A pin on a contactor's moving carrier works two small switches. This part holds them beside the contactor. Heights are from the chassis; sideways is from the switches' middle, left negative.

- Pin: 5 mm across, at -6.3 mm, square to the switches' seat and passing through it. It moves from 83 down to 74 mm high.
- Switches: centred 94.45 and 62.5 mm high, on one flat seat. M3 screws at +11.1 and -11.1 mm: 89.3 and 99.6 mm high for the upper, 67.65 and 57.35 mm for the lower.
- Each adjusts 1 mm up and down.
- Insulating sheets round the switches span -26 to +17 mm.
- Chassis threads: M4, 12 mm in front of the seat, at -31 and +23 mm. Screw heads are 8 mm across.
- Contactor wall: 5.3 mm behind the seat at the chassis, 6.4 mm at the lower switch; 3 mm nuts go between.
- Indoors; 1,000 a year.

Both switches must keep their places relative to one pin, so they share one upright plate, with the pin running between them. It is an angle of 2 mm galvanised DX51D, laser cut and folded once. With 3 mm nuts behind it, it takes 5 mm of the 6.4 mm at the lower switch.

The upright is 40 mm wide and 106 mm high. A 7 mm slot gives the pin 1 mm to either side and past each end of its stroke. The four switch holes are slots too, 3.4 mm wide and 5.8 mm long, so each switch can be set by 1.2 mm up or down.

The foot is 66 mm wide and off centre, from -37 to +29 mm. That puts the M4 heads 1 mm and 2 mm clear of the insulating sheets, where a screwdriver reaches them from the front. The bend runs the foot's full width, with a 12 mm lip beside the upright, so the screws do not sit on loose flat ears.

The zinc is already on the sheet, so no coating step follows.

The model, in FreeCAD:

```python
"""Microswitch bracket. Two switches lie on its face x = 0; the carrier's outer pin runs in its slot, between them."""

import math
import FreeCAD as App
import Part
from FreeCAD import Vector

CONTACT_GAP, WIPE = 7, 2
STROKE = CONTACT_GAP + WIPE
CORE_W = 84
CORE_LEG = 27.5
ARMATURE_LEG = 14.5
YOKE = CORE_W / 6
CORE_Z = 2.5
POLE_Z = CORE_Z + YOKE + CORE_LEG
ARMATURE_Z = POLE_Z + STROKE + ARMATURE_LEG + YOKE  # its back, open
PIN_D = 5
ARMATURE_FLOAT = 1.5
BEAM_T = 6
BEAM_END = (16, 12)
CEILING_Z = ARMATURE_Z + ARMATURE_FLOAT + BEAM_T  # the carrier rests here when open
SIDE_PIN_Z = CEILING_Z - BEAM_END[1] / 2
SIDE_SLOT = 7
BRACKET_T = 2
MICRO_HOLES = [(-11.1, 5.15), (11.1, -5.15)]
MICRO_PLUNGER, MICRO_PRESSED = 6.3, 1.8
SHORT_PLUNGER, LONG_PLUNGER = 10.75, 15.5  # the tip stands free so far from the middle of its switch
POSITION_FROM = 2.5  # the position switch is met after this stroke and makes 1.5 later, 3 before the tips do: welded tips keep it made
MICRO_Z = SIDE_PIN_Z + PIN_D / 2 + SHORT_PLUNGER - MICRO_PRESSED
POSITION_Z = SIDE_PIN_Z - PIN_D / 2 - POSITION_FROM - LONG_PLUNGER
AUX_W, AUX_H, AUX_TOE, AUX_FOOT, AUX_LIP, AUX_SCREWS = 40, 106, 18, (-37, 29), 12, [(12, -31), (12, 23)]
MICRO_SET = 2.4
CLEAR = {3: 3.4, 4: 4.5, 5: 5.5, 6: 6.6, 8: 9}


def angle(toe, height, t, start, end):
    """L section from y = start to end: the upright's inner face is x = 0, the foot lies on z = 0. The bend has an inside radius of t."""
    def point(x, z):
        return Vector(x, start, z)

    def bend(radius):
        """Its points from the upright to the foot."""
        k = radius * math.sqrt(0.5)
        return [point(t - radius, 2 * t), point(t - k, 2 * t - k), point(t, 2 * t - radius)]

    inner, outer = bend(t), bend(2 * t)
    edges = [
        Part.makeLine(point(0, height), inner[0]),
        Part.Arc(*inner).toShape(),
        Part.makeLine(inner[2], point(toe, t)),
        Part.makeLine(point(toe, t), point(toe, 0)),
        Part.makeLine(point(toe, 0), outer[2]),
        Part.Arc(*reversed(outer)).toShape(),
        Part.makeLine(outer[0], point(-t, height)),
        Part.makeLine(point(-t, height), point(0, height)),
    ]
    return Part.Face(Part.Wire(edges)).extrude(Vector(0, end - start, 0))


def slot(y, z, length, d):
    """Upright slot through the bracket, its end centres length apart."""
    r, low, high = d / 2, z - length / 2, z + length / 2
    a, b = Vector(0, y - r, low), Vector(0, y + r, low)
    c, e = Vector(0, y + r, high), Vector(0, y - r, high)
    edges = [
        Part.Arc(a, Vector(0, y, low - r), b).toShape(),
        Part.makeLine(b, c),
        Part.Arc(c, Vector(0, y, high + r), e).toShape(),
        Part.makeLine(e, a),
    ]
    return Part.Face(Part.Wire(edges)).extrude(Vector(-BRACKET_T, 0, 0))


upright = angle(AUX_TOE, AUX_H, BRACKET_T, -AUX_W / 2, AUX_W / 2)
foot = angle(AUX_TOE, AUX_LIP, BRACKET_T, *AUX_FOOT)
bracket = upright.fuse(foot).removeSplitter()

cuts = [Part.makeCylinder(CLEAR[4] / 2, BRACKET_T, Vector(x, y, 0)) for x, y in AUX_SCREWS]
cuts.append(slot(-MICRO_PLUNGER, SIDE_PIN_Z - STROKE / 2, STROKE, SIDE_SLOT))
for u, v in MICRO_HOLES:
    for z in (MICRO_Z - v, POSITION_Z + v):
        cuts.append(slot(-u, z, MICRO_SET, CLEAR[3]))

result = bracket.cut(cuts).removeSplitter()
Part.show(result)
```
